- Outline and holes of a motor-driver board that plugs onto an Uno R3. Tracks are a separate job.
- Axes: x toward the USB end, y = 0 midway between the socket rows.
- Controller: x = -32.9 to 35.7, y = ±26.65.
- Socket rows run toward -x at 2.54 mm pitch. First pins: eight from (7.76, 24.13), six from (-15.1, 24.13), eight from (-10.02, -24.13), ten from (16.9, -24.13).
- Motor headers: twelve pins at x = -30.3, y = -7.62 to 20.32, same pitch. All these pins are 0.64 mm square.
- Supply jack: mouth at (27.5, 15), facing +x; 1.6 mm holes at (14, 15), (20, 15), (17, 19.7). Its plug is 13.5 mm wide.
- Switch: 0.5 mm square pins at x = 28, 30, 32, y = 0.5 and 5.5.
- Underneath, 11.04 mm is free. The controller's jack has an 11 mm high flange at x = 34 to 37.5, y = 14.5 to 23.5. Behind the flange its body, 10.6 mm high, runs back to x = 23.5. The controller's metal USB socket is 10.8 mm high, at x = 26 to 42, y = -17.4 to -5.4.
- 1,000 a year.

The board is 1.6 mm FR4, made as an ordinary printed circuit board. It follows the controller's 68.6 x 53.3 mm extent as a plain rectangle, so both socket rows and the motor headers' holes lie inside it.

One corner has to go. The controller's own jack would stand 0.04 mm under the board, which is contact in practice. I cut the corner away beyond x = 27.5 and y = 11. That clears the jack's flange and puts the supply jack's mouth right at the board's edge. The cut stops short of the switch pins at y = 5.5.

The USB socket stays under the board with 0.24 mm to spare, and the jack's body with 0.44 mm. No hole lies over either. The tracks must keep copper off the underside over the USB socket, because its metal shell could short them.

A 0.64 mm square pin measures 0.91 mm across its corners, so those holes are 1.0 mm. The switch's 0.5 mm pins measure 0.71 mm and get 0.9 mm holes. The outline's corners, including the inner one, have a 1 mm radius that a routing cutter can follow.

The part in build123d (millimetres):

```python
"""Shield."""

from build123d import *

PITCH = 2.54
PIN_HOLE = 1
PCB_T = 1.6
PCB_R = 1
UNO_L, UNO_W, UNO_X, ROW_Y = 68.6, 53.3, 1.4, 24.13
ROWS = {"power": (8, 7.76, ROW_Y), "analog": (6, -15.1, ROW_Y), "low": (8, -10.02, -ROW_Y), "high": (10, 16.9, -ROW_Y)}
JACK_LEGS, JACK_LEG_HOLE = [(-13.5, 0), (-7.5, 0), (-10.5, 4.7)], 1.6
SHIELD_JACK_AT = (27.5, 15)
NOTCH_Y = 11
MOTOR_POLES = 6
MOTOR_HEADER_AT = (-30.3, 6.35)
SWITCH_AT = (30, 3)
SWITCH_PINS = (2, 5)
SWITCH_HOLE = 0.9
SIDES = (1, -1)


def row(poles):
    """Places of the poles along a strip, from its middle."""
    return [(k - (poles - 1) / 2) * PITCH for k in range(poles)]


def shield_outline():
    """Corners of the board; one is cut out under the supply plug."""
    right, left, half = UNO_X + UNO_L / 2, UNO_X - UNO_L / 2, UNO_W / 2
    return [(left, -half), (right, -half), (right, NOTCH_Y), (SHIELD_JACK_AT[0], NOTCH_Y), (SHIELD_JACK_AT[0], half), (left, half)]


def row_pins(name):
    """The poles of one row, from the USB end."""
    poles, first, y = ROWS[name]
    return [(first - k * PITCH, y) for k in range(poles)]


def motor_header_at(s):
    """The right motor's header lies toward +y."""
    return MOTOR_HEADER_AT[0], MOTOR_HEADER_AT[1] + s * MOTOR_POLES * PITCH / 2


def motor_pins(s):
    x, middle = motor_header_at(s)
    return [(x, middle + y) for y in row(MOTOR_POLES)]


def switch_pins():
    return [(k * SWITCH_PINS[0], s * SWITCH_PINS[1] / 2) for s in SIDES for k in (-1, 0, 1)]


with BuildPart() as board:
    with BuildSketch() as outline:
        Polygon(*shield_outline(), align=None)
        fillet(outline.vertices(), PCB_R)
        with Locations(*[p for name in ROWS for p in row_pins(name)], *[p for s in SIDES for p in motor_pins(s)]):
            Circle(PIN_HOLE / 2, mode=Mode.SUBTRACT)
        with Locations(SHIELD_JACK_AT):
            with Locations(*JACK_LEGS):
                Circle(JACK_LEG_HOLE / 2, mode=Mode.SUBTRACT)
        with Locations(SWITCH_AT):
            with Locations(*switch_pins()):
                Circle(SWITCH_HOLE / 2, mode=Mode.SUBTRACT)
    extrude(amount=PCB_T)

result = board.part
```
